- Covers a hole in a turntable through which a setting pin is passed now and then.
- The hole, from the table's top surface: 14 across to a depth of 9.5, then 11 across right through.
- A link sweeps 2 mm above the table, so nothing may stand up.
- It turns at up to 180 deg/s, 67.5 mm from the axis, and must stay in by itself.
- It has to come out from above with no tool but an ordinary M3 screw, and go back by hand.
- Works in vacuum over wafers: no scratched-off metal and no trapped air.
- 300 a year.

At 67.5 mm and 180 deg/s the pull outward is under a tenth of the plug's weight, so a light grip will do. A thread in the table would shed metal each time it was used. I let an O-ring hold it instead: an 11 × 1.5 ring on an 11.5 groove stands 14.5 across and is squeezed 0.25 a side in the 14 mm hole.

The plug is 13.9 across and 8 long. It rests on the step at 9.5, so its top lies 1.5 below the surface. Below the groove the lip is only 12.5, which lets the ring slip on easily.

An M3 thread runs right through: a screw turned into it becomes the handle, and there is no blind thread to trap air. Acetal doesn't scratch the aluminium. It is tapped, turned and grooved from rod, parted off and faced.

CAD program (CadQuery, mm):

```python
"""Access plug. Heights count upward from its underside, which rests on the step 9.5 below the table's top surface."""

import cadquery as cq

BREAK = 0.3
PILOT = 0.1
PLUG_D = 14
PLUG_H = 8
PLUG_TAP = 3  # M3, right through: a screw goes in here from above and draws the plug
PLUG_LIP_D = 12.5
PLUG_GROOVE_D = 11.5
PLUG_GROOVE_Z = 2
PLUG_GROOVE_W = 2

PLUG_GROOVE_TOP = PLUG_GROOVE_Z + PLUG_GROOVE_W

plug = (
    cq.Workplane("XY")
    .circle(PLUG_LIP_D / 2)
    .extrude(PLUG_GROOVE_Z)
    .faces(">Z")
    .workplane()
    .circle(PLUG_GROOVE_D / 2)
    .extrude(PLUG_GROOVE_W)
    .faces(">Z")
    .workplane()
    .circle((PLUG_D - PILOT) / 2)
    .extrude(PLUG_H - PLUG_GROOVE_TOP)
    .faces("<Z or >Z")
    .edges()
    .chamfer(BREAK)
    .faces(">Z")
    .workplane()
    .hole(PLUG_TAP)
)

result = plug
```
